Please design a guard for a motor that hangs under a robot's elbow, open to knocks, spatter and people leaning on it with up to 300 N. Datum is the elbow axis: x forward, y left, z up, in mm.

The motor fills x 83 to 143, y -62 to -2, z -30 to 88. A cable drops beside it at x 60, y -70. The elbow casing offers two places to fix to. One is a front face at x = 148, spanning y 28 to 55 and z 27 to 84. The other is a side face at y = -66, free round x 124, z 107. Both can be tapped.

Behind, a second motor ends at x = 46 as far as y = -91, and at x = 37.5 from there to y = -115. The guard must come off for access to the plugs. Yearly need: 400.

Three sides need cover: front, outer side and underneath. One bent sheet does that without welding, so it is laser-cut from 3 mm S355, bent and powder-coated.

The front panel lies on the casing at x = 148, 5 mm ahead of the motor. The bottom flap also leaves 5 mm; it ends at x = 89, so the motor's last 6 mm stay open below. The side flap's inner face is at y = -99, which leaves room for the cable. It ends at x = 39, 1.5 mm short of the second motor's cap.

300 N at the rear edge of the side flap bends a section 114 mm high: 300 × 106 / 171 mm³ = 186 MPa, about half the yield of S355. Mild S235 would leave little margin.

Two M5 screws hold the front. They sit far to one side, so a 26 mm strip folds in from the side flap's top edge and turns up into a tab on the casing's side, with one M6 screw. Three screws free the guard. Near the front screws the panel is only about 50 mm high and relies on this tab, so the 300 N push is still to be tested there.

The model, in build123d:

```python
"""Elbow guard, drawn with the front panel's outer face on z = 0.

From the brief's datum: x here is -y there, y here is z there, and z here runs backward from x = 151 there.
"""

import math
from typing import NamedTuple
from build123d import *

PITCH = {3: 0.5, 4: 0.7, 5: 0.8, 6: 1, 8: 1.25, 10: 1.5, 12: 1.75, 16: 2}
CLEARANCE = {3: 3.4, 4: 4.5, 5: 5.5, 6: 6.6, 8: 9, 10: 11, 12: 13.5, 16: 18}
COUNTERBORE = {3: 6, 4: 7.6, 5: 9.5, 6: 11, 8: 14.5, 10: 17.5, 12: 20, 16: 30}
AZ = Plane.XY


def corners(width, height, x=0, y=0):
    return [(x + i * width / 2, y + j * height / 2) for i, j in ((1, 1), (-1, 1), (-1, -1), (1, -1))]


class Cut(NamedTuple):
    """A feature cut along the z of its frame, from top to bottom.
    kind: face, pocket, seat, drill, sink, ream, tap, slot (from one point to the other) or groove (from cored out to d)."""
    name: str
    kind: str
    frame: Plane
    points: list
    d: float | tuple  # a face or pocket may be (width, height, corner radius)
    top: float
    bottom: float
    cored: float = 0  # the hole that is there before it
    pitch: float = 0
    through: bool = False

    @property
    def way(self):
        return 1 if self.top > self.bottom else -1

    @property
    def lead(self):
        return self.pitch or PITCH[self.d]

    @property
    def tap_drill(self):
        return round(self.d - self.lead + 0.01, 1)

    @property
    def drilled_to(self):
        return self.bottom - self.way * 3 * self.lead


def stand(frame, points, z, way=1):
    """Places on a face of a frame, with z up (1) or down (-1) its axis."""
    return [frame.location * Pos(*p, z) * Rot(0 if way > 0 else 180, 0, 0) for p in points]


class Bolts(NamedTuple):
    """Socket screws whose heads bear at seat and whose threads begin at joint; dowel: (diameter, length, point)."""
    size: int
    length: int
    points: list
    seat: float
    joint: float
    dowel: tuple = ()

    @property
    def way(self):
        return 1 if self.seat > self.joint else -1

    def pin_hole(self, frame, way):
        if not self.dowel:
            return []
        d, length, point = self.dowel
        return [Cut("dowel hole", "ream", frame, [point], d, self.joint, self.joint + way * (length / 2 + 1))]

    def clear(self, frame=AZ, sunk=0.0):
        heads = [Cut(f"M{self.size} head seats", "sink", frame, self.points, COUNTERBORE[self.size], self.seat + self.way * sunk, self.seat)] if sunk else []
        return [*heads, Cut(f"M{self.size} clearance holes", "drill", frame, self.points, CLEARANCE[self.size], self.seat, self.joint, through=True),
                *self.pin_hole(frame, self.way)]

    def tapped(self, frame=AZ, through=0.0):
        bottom = self.joint - self.way * through if through else self.seat - self.way * (self.length + 2 * PITCH[self.size])
        return [Cut(f"M{self.size} threads", "tap", frame, self.points, self.size, self.joint, bottom, through=bool(through)), *self.pin_hole(frame, -self.way)]

    def places(self, frame=AZ):
        return stand(frame, self.points, self.seat, self.way)

    def pin_place(self, frame=AZ):
        return stand(frame, [self.dowel[2]], self.joint - self.dowel[1] / 2)

    def clocking(self, about=(0, 0)):
        """Its dowel, paired with the pilot or the round dowel about which it clocks the piece."""
        d, length, point = self.dowel
        return Pins(d, length, [about, point], self.joint - length / 2)


class Pins(NamedTuple):
    """A pair of dowels that reach from start up their frame's axis."""
    d: int
    length: int
    points: list
    start: float

    def holes(self, top, bottom, frame=AZ, through=False):
        return Cut("dowel holes", "ream", frame, self.points, self.d, top, bottom, through=through)

    @property
    def first(self):
        return self._replace(points=self.points[:1])


def prism(sketch, frame, z0, z1, taper=0.0, mode=Mode.ADD):
    """Extrudes a sketch along the frame's axis from z0 to z1."""
    face = frame.offset(z0).location * sketch.face()
    way = frame.z_dir * math.copysign(1, z1 - z0)
    extrude(face if face.normal_at().dot(way) > 0 else -face, abs(z1 - z0), taper=taper, mode=mode)


def outline(points, radius=0.0):
    with BuildSketch() as flat:
        with BuildLine():
            Polyline(*points, close=True)
        make_face()
        if radius:
            fillet(flat.vertices(), radius)
    return flat.sketch


class Panel(NamedTuple):
    """A flat of sheet. points: its corners, or its diameter; holes: (x, y, diameter) or (x, y, width, height); flaps: (a, b, up, panel), bent square to the left of a-b."""
    points: list | float
    holes: list = ()
    flaps: list = ()


def flap(a, b, up, length, holes=(), flaps=()):
    width = math.dist(a, b)
    return a, b, up, Panel([(0, 0), (width, 0), (width, length), (0, length)], holes, flaps)


def fold(panel, t, at=Location()):
    """Adds the panel and its flaps; the inside radius is one thickness."""
    with BuildSketch() as flat:
        if isinstance(panel.points, list):
            add(outline(panel.points))
        else:
            Circle(panel.points / 2)
        for x, y, *size in panel.holes:
            with Locations((x, y)):
                if len(size) == 1:
                    Circle(size[0] / 2, mode=Mode.SUBTRACT)
                else:
                    Rectangle(*size, mode=Mode.SUBTRACT)
    prism(flat.sketch, Plane(at), 0, t)
    for a, b, up, child in panel.flaps:
        edge = at * Pos(*a) * Rot(0, 0, math.degrees(math.atan2(b[1] - a[1], b[0] - a[0])))
        pivot, width = 2 * t if up > 0 else -t, math.dist(a, b)
        end = edge * Rot(90, 0, 0) * outline(corners(width, t, width / 2, t / 2)).face()
        revolve(end, Axis((edge * Pos(0, 0, pivot)).position, Plane(edge).x_dir * up), 90)
        fold(child, t, edge * Pos(0, abs(pivot), pivot) * Rot(90 * up, 0, 0))


NECK_FRONT = 148
NECK_SIDE = 66
GUARD_T = 3
GUARD_FRONT_SCREWS = Bolts(5, 12, [(41, 50), (41, 72)], NECK_FRONT + GUARD_T, NECK_FRONT)
GUARD_SIDE, GUARD_TOP, GUARD_BOTTOM, GUARD_LENGTH = 96, 82, -32, 106
GUARD_TAB = flap((0, GUARD_SIDE - NECK_SIDE - 2 * GUARD_T), (26, GUARD_SIDE - NECK_SIDE - 2 * GUARD_T), -1, 24, [(13, 16, CLEARANCE[6])])
ELBOW_GUARD = Panel([(GUARD_SIDE, GUARD_BOTTOM), (GUARD_SIDE, GUARD_TOP), (-52, GUARD_TOP), (-52, 40), (-26, 28), (-26, GUARD_BOTTOM)],
                    [(-y, z, CLEARANCE[5]) for y, z in GUARD_FRONT_SCREWS.points],
                    [flap((GUARD_SIDE, GUARD_TOP), (GUARD_SIDE, GUARD_BOTTOM), 1, GUARD_LENGTH, flaps=[flap((0, 8), (0, 34), 1, GUARD_SIDE - NECK_SIDE - 2 * GUARD_T, flaps=[GUARD_TAB])]),
                     flap((GUARD_SIDE - 3, GUARD_BOTTOM), (-26, GUARD_BOTTOM), 1, 56)])

with BuildPart() as guard:
    fold(ELBOW_GUARD, GUARD_T)

result = guard.part
```
